- Keeps a toothed track from walking off the side of its drive wheel; one is needed on each face of both wheels.
- Wheel: aluminium, 52 mm wide, 111.8 mm over its teeth, with tooth gaps down to 50.3 mm radius. Four 25 mm lightening holes lie on a 64 mm circle at 0°, 90°, 180° and 270°. Its faces may be drilled and tapped.
- Track: 50 mm wide and endless, so it must go on and off sideways. The land between its outer lugs, which step edges touch, runs at 61.3 mm radius.
- Shaft: 20 mm on the inner side, 18 mm on the outer. A 28 mm washer on the shaft's end must retain the wheel through this part.
- Side push: 230 kg standing 10° askew on a 35° stair gives 225 N.
- Damp floors and grit.
- 1,200 a year.

A flat disc does this job, and laser cutting needs no tool. It is 3 mm S235, tumbled and zinc-plated.

The diameter is held between two limits. At 118 mm it stands 3.1 mm above the wheel's teeth, enough to catch the track's edge. It also stays 2.3 mm inside the land, so a step edge meets rubber and not steel.

The 24 mm hole clears the 20 mm shaft by 2 mm all round, yet is smaller than the 28 mm end washer. The washer therefore overlaps it and keeps the wheel on.

Four 5.5 mm holes for M5 screws lie on an 84 mm circle at 45°, between the lightening holes and clear of the tooth gaps. With the end washer and the outer disc off, the track can leave the wheel sideways. One shape serves all four places.

CAD program (build123d, mm):

```python
"""Wheel flange."""

import functools
import math
from build123d import *

def sin(degrees):
    return math.sin(math.radians(degrees))


def cos(degrees):
    return math.cos(math.radians(degrees))


def polar(radius, degrees, centre=(0, 0)):
    return centre[0] + radius * cos(degrees), centre[1] + radius * sin(degrees)


CLEAR = {3: 3.4, 4: 4.5, 5: 5.5, 6: 6.6, 8: 9, 10: 10.5, 12: 12.5}
FLANGE_D, FLANGE_T, FLANGE_PCD = 118, 3, 84


def bolt_circle(diameter, count, start=0, centre=(0, 0)):
    return [polar(diameter / 2, start + k * 360 / count, centre) for k in range(count)]


FLANGE_SCREWS = bolt_circle(FLANGE_PCD, 4, 45)
piece = functools.cache


def holes(diameter, *spots):
    """Round holes in the current sketch."""
    with Locations(*spots):
        Circle(diameter / 2, mode=Mode.SUBTRACT)


@piece
def make_wheel_flange():
    with BuildPart() as flange:
        with BuildSketch():
            Circle(FLANGE_D / 2)
            holes(24, (0, 0))
            holes(CLEAR[5], *FLANGE_SCREWS)
        extrude(amount=FLANGE_T)
    return flange.part


result = make_wheel_flange()
```
